The carriage is the plate on which users bolt their tools. Depth is measured from the tops of two runner blocks, length from midway between them, and height from the rail's centreline.

- Runner blocks: 34 mm wide, centres at ±43, each with four M4 threads on a 26 mm square, 6 deep.
- Tools: M6, rows at heights ±25, at 0, ±30 and ±60 along. The face may stand up to 8 above the blocks.
- A link plate lies on the upper edge, at height 31.5. It needs M4 threads at ±15 and ±45 and 3 mm dowels at ±37.5, all 0.5 above the block tops. It brings 333 N along the stroke.
- A striker sits behind, 5.5 below the block tops and 25 below the centreline, with a tenon 12 wide and 2 high and M5 screws at ±22.5. It takes blows of 2.2 kN along the stroke.
- Tool load: 3,100 N.
- Length: 150 at most. 1,000 a year.

Threads are needed on three faces, so this is 6061 flat bar, 144 x 63 x 12 mm, milled and anodised.

A channel 34.2 mm wide straddles the blocks and leaves 6.5 mm over them. With 3,100 N shared by both tool rows, 8 mm outside the blocks' edges, bending is 12.4 N m over 80 mm of block length, of which four counterbores take 30 mm: about 35 MPa. Counterbores 4 mm deep sink low-head M4 screws and leave 2.5 mm under the heads.

The full 12 mm outside the channel gives the M6 holes their thread, except for 9.8 mm at the striker's groove. Two extra ones at ±15 are in the lower row only, because the link plate's screws enter the upper edge there.

A groove 12.04 mm wide and 2.2 mm deep takes the striker's tenon, so its blow goes into the groove's wall and not the screws. The striker's M5 holes are blind, 9.8 mm deep, and leave the load face whole.

The model, in CadQuery:

```python
"""Carriage. The load face is z = 0, and +y is the link plate's edge."""

import cadquery as cq

LEAD = 0.3  # lead-in at holes, and broken edges
CORE = {2.5: 2.05, 3: 2.5, 4: 3.3, 5: 4.2, 6: 5}
CLEAR = {2.5: 2.9, 3: 3.4, 4: 4.5, 5: 5.5, 6: 6.6}
RAIL_SEAT = 22.5
GUIDE_H = 24
BLOCK_HOLES = 26
BLOCK_X = 43
CARRIAGE_L, CARRIAGE_W, CARRIAGE_T, CARRIAGE_FACE = 144, 63, 12, 53
BLOCK_SEAT = CARRIAGE_FACE - RAIL_SEAT - GUIDE_H  # thickness over the blocks
CHANNEL_W = 34.2
LOAD_PITCH, LOAD_Z = 30, 25  # M6
BLOCK_SINK_D = 7.5
BLOCK_SINK = 4
LOAD_HOLES = [(k * LOAD_PITCH, z) for z in (LOAD_Z, -LOAD_Z) for k in range(-2, 3)] + [(s * LOAD_PITCH / 2, -LOAD_Z) for s in (-1, 1)]
BLOCK_SCREWS = [(s * BLOCK_X + i * BLOCK_HOLES / 2, k * BLOCK_HOLES / 2) for s in (-1, 1) for i in (-1, 1) for k in (-1, 1)]
LINK_SCREW_X = [LOAD_PITCH * (k - 1.5) for k in range(4)]
LINK_TAP = 9
LINK_DRILL = 11.5
DOWEL_X = 37.5
DOWEL_DEEP = 5
DOWEL_PRESS_D = 2.98
STRIKER_NOSE = 12
TENON_H = 2
TENON_PLAY = 0.04
TENON_ROOM = 0.2
STRIKER_X = 22.5
STRIKER_TAP, STRIKER_DRILL = 8.3, 9.8  # blind M5 threads of its own, between the load holes

channel = (
    cq.Workplane("XY", origin=(0, 0, -BLOCK_SEAT))
    .rect(CARRIAGE_L, CHANNEL_W)
    .extrude(-CARRIAGE_T)
)
striker_slot = (
    cq.Workplane("XY", origin=(0, -CARRIAGE_W / 2, TENON_H + TENON_ROOM - CARRIAGE_T))
    .rect(STRIKER_NOSE + TENON_PLAY, CARRIAGE_W)
    .extrude(-CARRIAGE_T)
)

carriage = (
    cq.Workplane("XY")
    .rect(CARRIAGE_L, CARRIAGE_W)
    .extrude(-CARRIAGE_T)
    .faces(">Z")
    .edges("not >Y")
    .chamfer(LEAD)
    .cut(channel)
    .cut(striker_slot)
)

striker_points = [(s * STRIKER_X, 0) for s in (1, -1)]
carriage = (
    carriage.faces("<Z")
    .workplane(origin=(0, -LOAD_Z, 0))
    .pushPoints(striker_points)
    .cskHole(5, 5 + 2 * LEAD, 90, STRIKER_TAP)
    .pushPoints(striker_points)
    .hole(CORE[5], STRIKER_DRILL)
)

carriage = (
    carriage.faces(">Z")
    .workplane(origin=(0, 0, 0))
    .pushPoints(LOAD_HOLES)
    .cskHole(6, 6 + 2 * LEAD, 90)
    .pushPoints(BLOCK_SCREWS)
    .hole(CLEAR[4])
    .pushPoints(BLOCK_SCREWS)
    .cskHole(BLOCK_SINK_D, BLOCK_SINK_D + 2 * LEAD, 90, BLOCK_SINK)
)

link_points = [(x, 0) for x in LINK_SCREW_X]
carriage = (
    carriage.faces(">Y")
    .workplane(origin=(0, 0, -CARRIAGE_T / 2))
    .pushPoints(link_points)
    .cskHole(4, 4 + 2 * LEAD, 90, LINK_TAP)
    .pushPoints(link_points)
    .hole(CORE[4], LINK_DRILL)
    .pushPoints([(s * DOWEL_X, 0) for s in (1, -1)])
    .cskHole(DOWEL_PRESS_D, DOWEL_PRESS_D + 2 * LEAD, 90, DOWEL_DEEP)
)

result = carriage
```
